Two circuit boards lie side by side in an open box on a small flying robot. The lid closes the box and keeps the boards down while plugs are pulled by hand. Ten are made a year, for dry use.

Datum: the box's middle, on the boards' upper face; u and v across, w outward.

- Box: 48 × 59 outside, corner radius 2.5, opening 46.2 × 57.2, rim at w = 4.
- Board holes, with M2 threads in the box below them: (−19.5, 6.5), (19.5, 24.5), (19.5, −1.5), (−19.5, −12.5).
- Plugs, u × v: 5.2 × 10.2 at (−17.5, 20); 2.6 × 7.8 at (1, 22.5) and (6, 22.5); 9.9 × 4.5 at (2.5, −11.8) and (−9.5, −11.8); 5.9 × 4.5 at (13, −11.8).
- The switch at (−9.5, 7) needs at least 11 × 3.5 clear. The trim button at (18.5, 16), 7.3 tall, needs 4.5 across.
- A hard landing throws the boards outward with about 1.5 N.

The lid carries little load, so mass sets its thickness: 0.8 mm of PA12, powder printed, because ten a year don't pay for a mould.

Four posts, 4.8 mm across, run from the plate down to the boards. The M2 screws pass through them, so each screw clamps lid, board and box in one stack, and pulling a plug can't lift a board. Their holes are 2.4 mm, to allow for print errors in both lid and box.

A lip 1.2 mm deep drops into the opening with 0.25 mm of play on each side. It locates the lid and stiffens the thin plate. Each plug gets its own window, 0.4 mm clear all round; this leaves bars of 1.3 mm or more between neighbours. The switch window is 11.5 × 4 mm and the button's is 5 mm across. The button stands 2.5 mm proud, so it can be pressed with the lid on.

The model, in CadQuery:

```python
"""Housing lid. Its posts hold the boards down; plugs, switch and trim button stand out through it."""

import cadquery as cq

LEAD_IN = 0.3
CASE_SIZE = (48, 59)
CASE_CORNER = 2.5
CASE_WALL = 0.9
CASE_RIM = 4
LID_T = 0.8
LID_LIP = 1.2
LID_PLAY = 0.25
LID_HOLE = 2.4  # ISO 273 medium for M2, since lid and housing are both printed
BOARD_BOSS_D = 4.8
CONTROL_AT = cq.Vector(0, 15.5)
CONTROL_HOLES = [(-19.5, -9), (19.5, 9)]
LIGHT_AT = cq.Vector(0, -7)
LIGHT_HOLES = [(19.5, 5.5), (-19.5, -5.5)]
BATTERY_SOCKET_AT, SERVO_SOCKETS_AT, SWITCH_AT, BUTTON_AT = (-17.5, 4.5), [(1, 7), (6, 7)], (-9.5, -8.5), (18.5, 0.5)  # on the controller
WING_SOCKETS_AT = [(2.5, -4.8), (-9.5, -4.8)]
BODY_SOCKET_AT = (13, -4.8)
SWITCH_WINDOW, BUTTON_WINDOW, PLUG_PLAY = (11.5, 4), 5, 0.8  # the trim button is 7.3 tall, and stands 2.5 out of the lid

# length and width of each plug
XT30, SERVO_PLUG = (10.2, 5.2), (7.8, 2.6)
PH4, PH2 = (9.9, 4.5), (5.9, 4.5)
BOARD_SCREWS = [at + cq.Vector(hole) for at, holes in ((CONTROL_AT, CONTROL_HOLES), (LIGHT_AT, LIGHT_HOLES)) for hole in holes]
BATTERY_PLUG_AT = cq.Location(CONTROL_AT + cq.Vector(BATTERY_SOCKET_AT), cq.Vector(0, 0, 1), 90)
SERVO_PLUGS_AT = [cq.Location(CONTROL_AT + cq.Vector(at), cq.Vector(0, 0, 1), 90) for at in SERVO_SOCKETS_AT]
WING_PLUGS_AT = [cq.Location(LIGHT_AT + cq.Vector(at)) for at in WING_SOCKETS_AT]
BODY_PLUG_AT = cq.Location(LIGHT_AT + cq.Vector(BODY_SOCKET_AT))
PLUGS = [(BATTERY_PLUG_AT, XT30), *((at, SERVO_PLUG) for at in SERVO_PLUGS_AT), *((at, PH4) for at in WING_PLUGS_AT), (BODY_PLUG_AT, PH2)]

inside = [v - 2 * CASE_WALL - 2 * LID_PLAY for v in CASE_SIZE]
lid = (
    cq.Workplane("XY", origin=(0, 0, CASE_RIM))
    .rect(*CASE_SIZE)
    .extrude(LID_T)
    .edges("|Z")
    .fillet(CASE_CORNER)
    .faces(">Z")
    .edges()
    .chamfer(LEAD_IN)
)
lip = (
    cq.Workplane("XY", origin=(0, 0, CASE_RIM - LID_LIP))
    .rect(*inside)
    .extrude(LID_LIP)
    .edges("|Z")
    .fillet(CASE_CORNER - CASE_WALL)
    .faces("<Z")
    .edges()
    .chamfer(LEAD_IN)
)
lip_opening = (
    cq.Workplane("XY", origin=(0, 0, CASE_RIM - LID_LIP))
    .rect(*(v - 2 * CASE_WALL for v in inside))
    .extrude(LID_LIP)
    .edges("|Z")
    .fillet(CASE_CORNER - 2 * CASE_WALL)
)
posts = cq.Workplane("XY").pushPoints(BOARD_SCREWS).circle(BOARD_BOSS_D / 2).extrude(CASE_RIM)
lid = lid.union(lip.cut(lip_opening)).union(posts)

height = CASE_RIM + LID_T
lid = lid.cut(cq.Workplane("XY").pushPoints(BOARD_SCREWS).circle(LID_HOLE / 2).extrude(height))
for at, (length, width) in PLUGS:
    lid = lid.cut(cq.Workplane("XY").pushPoints([at]).rect(length + PLUG_PLAY, width + PLUG_PLAY).extrude(height))
switch_window = cq.Workplane("XY").rect(*SWITCH_WINDOW).extrude(height).edges("|Z").fillet(0.5)
lid = lid.cut(switch_window.translate(CONTROL_AT + cq.Vector(SWITCH_AT)))
lid = lid.cut(cq.Workplane("XY").pushPoints([CONTROL_AT + cq.Vector(BUTTON_AT)]).circle(BUTTON_WINDOW / 2).extrude(height))

result = lid
```
